This is the middle of a small servo's three-part case; it carries the drive. X runs from the output end, Y from the centreline, Z up from the bottom (mm).

- Cover meets it at Z 11.6 (gear room 7.1 wide, from X 0.7 to 19.3, less two screw columns up to X 2.3 beyond Y ±1.95 and Ø2 bosses round the two screws that pass through), cap at Z 4.2 (walls 0.6). Outside they are 20 × 8.5 and 19.86 × 8.36.
- Motor, Ø6 × 10 with a Ø2.32 gear on top, at (16, -0.4), and potentiometer, Ø6.4 with a flat 2.9 toward +X and a Ø2.2 bush, at (5, 0). Front faces at Z 10.8.
- Steel pins, Ø0.8: (9.2, 0) from Z 10.2, (13.13, 0.76) from Z 10.8. Their gears start at Z 11.75; the first pin's is Ø6.6.
- The gear at (5, 0), underside Z 12.6, may be pushed down with 50 N. The push comes from the output gear, 0.05 above it, which takes the potentiometer's shaft along; that shaft has 0.2 of end play each way.
- 1 mm screws: from above at (1.2, ±3.05) to Z 9.2; passing through at (12.5, -2.95) and (18.7, 2.95).
- Circuit board's top: Z 2.5.
- Flat lead, 2.7 × 0.9, rises through a shaft in the cap, 3.1 wide and from X 0.7 to 2.05, against the wall at X 2.05; clamp it to 0.7.
- 200,000 a year.

Gears above and motor below call for a deck, so I make one PA6 moulding with a deck from Z 10.8 to 12.1 and open room beneath. The deck's rim is a spigot that centres the cover with 0.05 mm a side. Under the Ø6.6 wheel it drops to a well at Z 11.6.

Motor and potentiometer sit in sockets 2.5 mm deep with 0.05 mm for glue; the potentiometer's flat keys it. The pins press into 0.78 mm holes, on bosses that end 0.05 mm under their gears. The boss at the short pin is only 1.2 mm across, to pass the big wheel's teeth.

A collar rises to Z 12.55 under the pushed gear, so 50 N lands on the deck and not on the potentiometer. It is open toward the neighbouring gear.

Ribs on the side walls run down as legs that locate the cap; four of them stop 0.15 mm above the board. At the end wall a ramped tongue reaches X 1.35, which leaves the lead its 0.7 mm.

The model, in build123d:

```python
"""Middle case."""

from math import acos, atan2, cos, hypot, radians, sin, tan
from build123d import *

LENGTH = 20
WIDTH = 8.5
CORNER_R = 0.8
CAP_SEAM, COVER_SEAM = 4.2, 11.6
EAR_Z = 12.5
DRAFT = 0.5
WALL, THIN_WALL, INNER_R = 0.7, 0.6, 0.3
LOCATE = 0.05  # a side, between the case pieces
END_PLAY = 0.05
ROOM = 0.1  # between pieces that pass without touching
PRESS = 0.02  # steel pins in moulded bores; the floors of their seats, here and in the cover, keep them in
GLUE_GAP = 0.05  # a push fit at worst
LEAD_IN = 0.15  # chamfer on seats and spigots
BUSH_PLAY = 0.01
STAGES = [
    (9, 22, 0.2, 0.4, 2.32, 4.64, 0.6, 0.04),
    (8, 32, 0.2, 0.5, 2.14, 6.6, 0.6, 0.03),
    (9, 33, 0.2, 0.4, 2.34, 6.8, 1, 0.02),
    (8, 20, 0.3, 0.3, 3.17, 6.3, 1.6, 0.02),
    (8, 20, 0.3, 0.2, 3.15, 6.32, 2.9, 0.01),
]
PINION_TEETH, WHEEL_TEETH, MODULE, SHIFT, PINION_TIP_D, WHEEL_TIP_D, FACE, BACKLASH = zip(*STAGES)
CENTRES = [module * (pinion + wheel) / 2 for pinion, wheel, module, *_ in STAGES]
LOW_WHEEL_Z, WHEEL_GAP = 11.75, 0.25
WHEEL_Z = [LOW_WHEEL_Z + FACE[1] + WHEEL_GAP] + [LOW_WHEEL_Z + sum(FACE[1:n]) + (n - 1) * WHEEL_GAP for n in range(1, len(STAGES))]
PIN_D = 0.8
PIN_CHAMFER = 0.1
LONG_PIN_FOOT = 10.2
OUTPUT_X = 5
LONG_PIN_X = OUTPUT_X + CENTRES[4]
MOTOR_X, MOTOR_Y = 16, -0.4  # off centre, so that the corner screw has a whole wall
MOTOR_SPAN = hypot(MOTOR_X - LONG_PIN_X, MOTOR_Y)
SHORT_PIN_WAY = atan2(MOTOR_Y, MOTOR_X - LONG_PIN_X) + acos((MOTOR_SPAN ** 2 + CENTRES[1] ** 2 - CENTRES[0] ** 2) / (2 * MOTOR_SPAN * CENTRES[1]))
SHORT_PIN_X, SHORT_PIN_Y = LONG_PIN_X + CENTRES[1] * cos(SHORT_PIN_WAY), CENTRES[1] * sin(SHORT_PIN_WAY)
MOTOR_AT, SHORT_PIN_AT, LONG_PIN_AT, OUTPUT_AT = (MOTOR_X, MOTOR_Y), (SHORT_PIN_X, SHORT_PIN_Y), (LONG_PIN_X, 0), (OUTPUT_X, 0)
DECK_UNDER = 10.8
DECK_TOP = 12.1
PIN_BOSS_TOP = LOW_WHEEL_Z - END_PLAY
SHORT_PIN_FOOT = DECK_UNDER  # right through the deck, onto the rim of the motor's seat
ROOM_W = WIDTH - 2 * WALL
BOSS_R = 1
COLUMN_R = 1.2
SHORT_PIN_BOSS_R = CENTRES[1] - WHEEL_TIP_D[1] / 2 - ROOM  # clear of the second wheel's teeth
SEAT_Z, SEAT_ANGLE, PINION_HOLE_D = 8.3, 30, 2.9  # mouth of the motor and potentiometer seats
LEG_W, LEG_REACH, LEG_DRAFT, BOARD_LEGS_X, END_LEG_X = 0.9, 1, 1.5, [1.1, 9.3], 18.9
COLLAR_R, COLLAR_ANGLE, MOTOR_ROOM_R = 1.8, 220, 3.08
COVER_SCREW_X = 1.2
COVER_SCREW_Y = 3.05
COVER_SCREW_SEAT = 19.2
NOTCH, NOTCH_R = 2.3, 1.1
SIDE_SCREW, CORNER_SCREW = (12.5, -2.95), (18.7, 2.95)
SIDE_SEAT, CORNER_SEAT = 1, 0.5
COVER_SCREW_L = 10
PILOT_D, CLEAR_D, TIP_ROOM = 0.8, 1.1, 0.5
COVER_SCREWS = [(COVER_SCREW_X, side * COVER_SCREW_Y) for side in (1, -1)]
BOTTOM_SCREWS = {SIDE_SCREW: SIDE_SEAT, CORNER_SCREW: CORNER_SEAT}
MOTOR_D = 6
POT_D = 6.4
POT_FLAT = 2.9
POT_BUSH_D = 2.2
BOARD_T = 0.8
BOARD_Z = 1.7
BOARD_TOP = BOARD_Z + BOARD_T
LEAD_X = 1.7
LEAD_NOTCH_W = 3.1
LEAD_GRIP, TONGUE_FOOT, TONGUE_RAMP, TONGUE_TIP = 0.7, 1.2, 0.8, 0.25
TONGUE_X = LEAD_X - LEAD_GRIP / 2
UP = (Align.CENTER, Align.CENTER, Align.MIN)
DOWN = (Align.CENTER, Align.CENTER, Align.MAX)


def level(z):
    return Plane.XY.offset(z)


def case_plan(z, inset=0):
    """The case's outline at height z; it is widest at EAR_Z, under the cover's mounting ears."""
    inset += abs(EAR_Z - z) * tan(radians(DRAFT))
    with BuildSketch() as plan:
        with Locations((LENGTH / 2, 0)):
            RectangleRounded(LENGTH - 2 * inset, WIDTH - 2 * inset, max(CORNER_R - inset, INNER_R))
    return plan.sketch


def gear_room_plan(inset=0):
    """The room for the gears, with a column in each corner that takes a cover screw."""
    with BuildSketch() as plan:
        with Locations((LENGTH / 2, 0)):
            Rectangle(LENGTH - 2 * (WALL + inset), ROOM_W - 2 * inset)
        with GridLocations(0, WIDTH, 1, 2):
            RectangleRounded(2 * (NOTCH + inset), 2 * (NOTCH + inset), NOTCH_R + inset, mode=Mode.SUBTRACT)
        on_wall = plan.vertices().filter_by(lambda v: v.X < WALL + inset + 0.01 or abs(v.Y) > ROOM_W / 2 - inset - 0.01)
        fillet(on_wall, INNER_R - inset)
    return plan.sketch


def boss_plan(radius):
    """The bosses of the two bottom screws, each run into its side wall."""
    with BuildSketch() as plan:
        for x, y in BOTTOM_SCREWS:
            SlotCenterPoint((x, 1.5 * y), (x, y), 2 * radius)
    return plan.sketch


def leg_plan(xs, sides=(1, -1)):
    """Square posts against the side walls."""
    with BuildSketch() as plan:
        with Locations([(x, side * ROOM_W / 2) for x in xs for side in sides]):
            RectangleRounded(2 * LEG_W, 2 * LEG_W, INNER_R)
    return plan.sketch


def flatted_plan(diameter, flat):
    """A circle with one flat on +X."""
    with BuildSketch() as plan:
        Circle(diameter / 2)
        with Locations((flat, 0)):
            Rectangle(diameter, diameter, align=(Align.MIN, Align.CENTER), mode=Mode.SUBTRACT)
    return plan.sketch


def sector_plan(radius, angle):
    """A sector centred on -X, away from the mesh."""
    with BuildSketch() as plan:
        with BuildLine():
            arc = CenterArc((0, 0), radius, 180 - angle / 2, angle)
            Polyline(arc @ 1, (0, 0), arc @ 0)
        make_face()
    return plan.sketch


with BuildPart() as case:
    with BuildSketch(level(COVER_SEAM)):
        add(case_plan(COVER_SEAM))
    extrude(amount=COVER_SEAM - CAP_SEAM, dir=(0, 0, -1), taper=DRAFT)

    # Gear deck: a spigot for the cover, a well for the second wheel, and a boss for each pin
    with BuildSketch(level(COVER_SEAM)):
        add(gear_room_plan(LOCATE))
    extrude(amount=DECK_TOP - COVER_SEAM)
    chamfer(case.faces().sort_by(Axis.Z)[-1].edges(), LEAD_IN)
    with BuildSketch(level(COVER_SEAM)):
        add(boss_plan(BOSS_R + ROOM))
        with Locations((MOTOR_X, 0)):
            Rectangle(MOTOR_X - LONG_PIN_X + WHEEL_TIP_D[1] / 2 + LEAD_IN, WIDTH, align=(Align.MAX, Align.CENTER))
    extrude(amount=DECK_TOP - COVER_SEAM, mode=Mode.SUBTRACT)
    for pin, radius in ((LONG_PIN_AT, BOSS_R), (SHORT_PIN_AT, SHORT_PIN_BOSS_R)):
        with Locations((*pin, COVER_SEAM)):
            Cylinder(radius, PIN_BOSS_TOP - COVER_SEAM, align=UP)
    # Collar under the pushed gear, open toward the Ø6.6 wheel: a push on the output lands here after 0.1 mm, half of the end play of the potentiometer's shaft
    with BuildSketch(level(DECK_TOP)):
        with Locations((OUTPUT_X, 0)):
            add(sector_plan(COLLAR_R, COLLAR_ANGLE))
    extrude(amount=WHEEL_Z[2] - END_PLAY - DECK_TOP)

    # Room for wires, board and motor, with ribs and the columns of the bottom screws
    with BuildPart(mode=Mode.SUBTRACT):
        with BuildSketch(level(CAP_SEAM)):
            add(case_plan(CAP_SEAM, THIN_WALL))
        extrude(amount=SEAT_Z - CAP_SEAM, taper=DRAFT)
        for posts in (boss_plan(COLUMN_R), leg_plan(BOARD_LEGS_X), leg_plan([END_LEG_X], [-1])):
            with BuildSketch(level(CAP_SEAM)):
                add(posts)
            extrude(amount=SEAT_Z - CAP_SEAM, taper=-DRAFT, mode=Mode.SUBTRACT)
        with BuildSketch(level(SEAT_Z)):
            with Locations(MOTOR_AT):
                Circle(MOTOR_ROOM_R)
        extrude(amount=SEAT_Z - CAP_SEAM, dir=(0, 0, -1), taper=-DRAFT)

    # The ribs run on as legs that locate the cap; four of them keep the board on its ledges
    for legs, foot in ((leg_plan(BOARD_LEGS_X), BOARD_TOP + LEAD_IN), (leg_plan([END_LEG_X], [-1]), CAP_SEAM - LEG_REACH)):
        with BuildSketch(level(CAP_SEAM)):
            add(legs)
            add(case_plan(CAP_SEAM, THIN_WALL + LOCATE), mode=Mode.INTERSECT)
        extrude(amount=CAP_SEAM - foot, dir=(0, 0, -1), taper=LEG_DRAFT)

    # Tongue that clamps the lead: a rib on the end wall, run on into the cap's shaft, with a ramp at its tip
    with BuildPart():
        lean, back = tan(radians(DRAFT)), WALL + LOCATE
        with BuildSketch(Plane.XZ):
            knee = TONGUE_FOOT + TONGUE_RAMP
            Polygon((WALL / 2, SEAT_Z), (WALL / 2, CAP_SEAM), (back - (CAP_SEAM - TONGUE_FOOT) * lean, CAP_SEAM), (back, TONGUE_FOOT),
                    (back + TONGUE_TIP, TONGUE_FOOT), (TONGUE_X, knee), (TONGUE_X + (SEAT_Z - knee) * lean, SEAT_Z), align=None)
        extrude(amount=LEAD_NOTCH_W / 2, both=True)
        with BuildSketch(level(SEAT_Z)):
            Rectangle(LENGTH, LEAD_NOTCH_W - 2 * LOCATE)
        extrude(amount=SEAT_Z, dir=(0, 0, -1), taper=DRAFT, mode=Mode.INTERSECT)

    # Seats of motor and potentiometer, and the cored pocket between them
    with BuildSketch(level(SEAT_Z)):
        with Locations(MOTOR_AT):
            Circle((MOTOR_D + GLUE_GAP) / 2)
        with Locations((OUTPUT_X, 0)):
            add(flatted_plan(POT_D + GLUE_GAP, POT_FLAT + GLUE_GAP / 2))
    extrude(amount=DECK_UNDER - SEAT_Z, mode=Mode.SUBTRACT)
    with BuildSketch(level(SEAT_Z)):
        start, end = OUTPUT_X + POT_FLAT + WALL, MOTOR_X - MOTOR_D / 2 - WALL
        with Locations(((start + end) / 2, 0)):
            RectangleRounded(end - start, ROOM_W - 2 * (LEG_W + LOCATE), INNER_R)
        add(boss_plan(COLUMN_R + LOCATE), mode=Mode.SUBTRACT)
    extrude(amount=DECK_UNDER - SEAT_Z, mode=Mode.SUBTRACT)
    with Locations((*LONG_PIN_AT, LONG_PIN_FOOT - THIN_WALL)):
        Cylinder(BOSS_R, COVER_SEAM - LONG_PIN_FOOT, align=UP)
    with Locations((*MOTOR_AT, SEAT_Z)):
        Cone(MOTOR_ROOM_R, (MOTOR_D + GLUE_GAP) / 2, 2 * LEAD_IN, align=UP, mode=Mode.SUBTRACT)
    with BuildSketch(level(SEAT_Z)):
        with Locations((OUTPUT_X, 0)):
            add(flatted_plan(POT_D + GLUE_GAP + 2 * LEAD_IN, POT_FLAT + GLUE_GAP / 2 + LEAD_IN))
    extrude(amount=3 * LEAD_IN, taper=SEAT_ANGLE, mode=Mode.SUBTRACT)
    for axle, d in ((MOTOR_AT, PINION_HOLE_D), (OUTPUT_AT, POT_BUSH_D + BUSH_PLAY)):
        with Locations((*axle, DECK_UNDER)):
            Cylinder(d / 2, WHEEL_Z[2] - DECK_UNDER, align=UP, mode=Mode.SUBTRACT)

    # Pin seats and screw holes
    for pin, foot in ((LONG_PIN_AT, LONG_PIN_FOOT), (SHORT_PIN_AT, SHORT_PIN_FOOT)):
        with Locations((*pin, PIN_BOSS_TOP)):
            CounterSinkHole((PIN_D - PRESS) / 2, PIN_D / 2 + PIN_CHAMFER, PIN_BOSS_TOP - foot, 90)
    with Locations(level(COVER_SEAM)), Locations(COVER_SCREWS):
        Cylinder(PILOT_D / 2, COVER_SEAM - COVER_SCREW_SEAT + COVER_SCREW_L + TIP_ROOM, align=DOWN, mode=Mode.SUBTRACT)
        Cone(PILOT_D / 2, CLEAR_D / 2, LEAD_IN, align=DOWN, mode=Mode.SUBTRACT)
    with BuildSketch(level(CAP_SEAM)):
        with Locations(*BOTTOM_SCREWS):
            Circle(CLEAR_D / 2)
    extrude(amount=COVER_SEAM - CAP_SEAM, taper=-DRAFT, mode=Mode.SUBTRACT)

result = case.part
```
